Under a field robot's deck hangs a 0.22 kg camera that looks down at the crop, and it needs a mount that lets its fore-and-aft tilt be set. The datum is the deck's flat underside, midway between two M5 threads 28 mm apart along the robot; the camera's body is 44 mm square, with an M5 thread in the middle of its left and right sides, and its back ends 20 mm behind those threads. Jolts reach 10 g, dust and splashes are usual, and five are needed a year.

The two side threads make a natural tilt axis, so the mount is a U that grips the camera from both sides. Laser-cut and folded from 2 mm aluminium, it needs no tool and no weld.

The legs stand 44 mm apart inside, the camera's own width, so tightening the side screws clamps the tilt. Their 5.5 mm holes are 34 mm below the deck. This leaves 12 mm between the bracket's base and the camera's back, room for the deck screws' heads and for the body to swing.

At 10 g the camera pulls with 22 N. Sideways, 22 x 34 mm shared by two legs 48 mm wide gives about 12 MPa at the bends. Below that the legs taper to the side screws. The two 5.5 mm holes in the base match the deck's threads.

The part in CadQuery (millimetres):

```python
"""Camera bracket, drawn upside down: the origin is the brief's datum on the deck's underside, z points down from it and y runs along the robot."""

import cadquery as cq

BEND_R = 2  # inside radius
BOX_T = 2
CAMERA = 44
CAMERA_DROP = 34
CAMERA_SCREW_Y = 14

half, t = CAMERA / 2 + BOX_T, BOX_T
top = CAMERA_DROP + 12

# The legs' outline, rounded at its corners and along the outside of the bends
bracket = (
    cq.Workplane("YZ")
    .polyline([(-24, 0), (24, 0), (24, 20), (12, top), (-12, top), (-24, 20)])
    .close()
    .extrude(half, both=True)
    .edges("|X").filter(lambda e: abs(e.Center().z - 20) < 0.01).fillet(10)
    .edges("|X and >Z").fillet(8)
    .edges("|Y and <Z").fillet(BEND_R + t)
)

# The space between the legs
inside = (
    cq.Workplane("XY", origin=(0, 0, t))
    .box(CAMERA, 48, top, centered=(True, True, False))
    .edges("|Y and <Z").fillet(BEND_R)
)
bracket = bracket.cut(inside)

# Screw holes in the base and through both legs
base_holes = (
    cq.Workplane("XY")
    .pushPoints([(0, -CAMERA_SCREW_Y), (0, CAMERA_SCREW_Y)])
    .circle(5.5 / 2)
    .extrude(t)
)
leg_holes = (
    cq.Workplane("YZ")
    .center(0, CAMERA_DROP)
    .circle(5.5 / 2)
    .extrude(half, both=True)
)
result = bracket.cut(base_holes).cut(leg_holes)
```
